The wheel motor of a small robot turns round a fixed axle. This part holds the axle down in its block and stops it from turning.

Measure from the axle's axis, over the middle of the block.
- The axle is 17.5 in diameter. Its lower half lies in the block, whose top face is level with the axis.
- On top the axle has a flat, 7 above the axis and 40.2 long, between two shoulders.
- The block's top is 40 along the axle and 60 across. It has M6 threads at ±10 along and ±20 across, 13 deep.
- Each screw is tightened to 6 kN.
- Motor torque is 38 N m, in both directions.
- The part also sets the axle's position lengthwise, within 0.5.
- It sits in a closed tub; rain and road dirt reach it only while the cover is off for service.
- 400 a year.

All the screw force must reach the flat, so the part may touch nothing else. A channel 19 wide and 6 deep bears on the flat and leaves a 1 mm gap above the block.

The flat reaches 5.25 to each side of the axis, so 38 N m needs 38,000 / 5.25 = 7.2 kN. The four screws give 24 kN.

That force bends the bridge between screws 40 apart by about 209 N m. The piece is 20 thick, leaving 14 over the channel: 209,000 / (40 × 14² / 6) = 160 MPa, which 6061-T6 bears. With only 10 there it would be 313 MPa, past yield.

It is 40 long, so it drops between the axle's shoulders with 0.2 of play and fixes the axle lengthwise. A saw doesn't hold that length, so the flat bar is sawn 1 too long. One milling set-up, in jaws narrower than 40, then cuts both ends, the channel and the four 6.6 holes. Bare aluminium stands the weather.

CAD program (build123d, mm):

```python
"""Axle clamp. The axle runs along x; z = 0 is the clamp's underside, 1 above the axle's axis."""

from build123d import *

AXLE_FLAT = 7
BLOCK_L = 40
BLOCK_W = 60
BLOCK_HOLES = (20, 40)
CLAMP_T, CLAMP_GAP, CLAMP_SLOT = 20, 1, 19
LOW = (Align.CENTER, Align.CENTER, Align.MIN)
CUT = Mode.SUBTRACT
SIDES = (-1, 1)


def grid(size, centre=(0, 0)):
    return [(centre[0] + i * size[0] / 2, centre[1] + j * size[1] / 2) for i in SIDES for j in SIDES]


def rod(d, low, high, places=((0, 0),), mode=Mode.ADD):
    with Locations(*[(x, y, low) for x, y in places]):
        Cylinder(d / 2, high - low, align=LOW, mode=mode)


def holes(d, low, high, places=((0, 0),)):
    rod(d, low, high, places, CUT)


def slab(size, low, high, places=((0, 0),), r=0, mode=Mode.ADD):
    with BuildSketch(Plane.XY.offset(low)) as sketch:
        with Locations(*places):
            RectangleRounded(*size, r) if r else Rectangle(*size)
    extrude(sketch.sketch, high - low, mode=mode)


with BuildPart() as clamp:
    slab((BLOCK_L, BLOCK_W), 0, CLAMP_T)
    slab((BLOCK_L, CLAMP_SLOT), 0, AXLE_FLAT - CLAMP_GAP, mode=CUT)
    holes(6.6, 0, CLAMP_T, grid(BLOCK_HOLES))

result = clamp.part
```
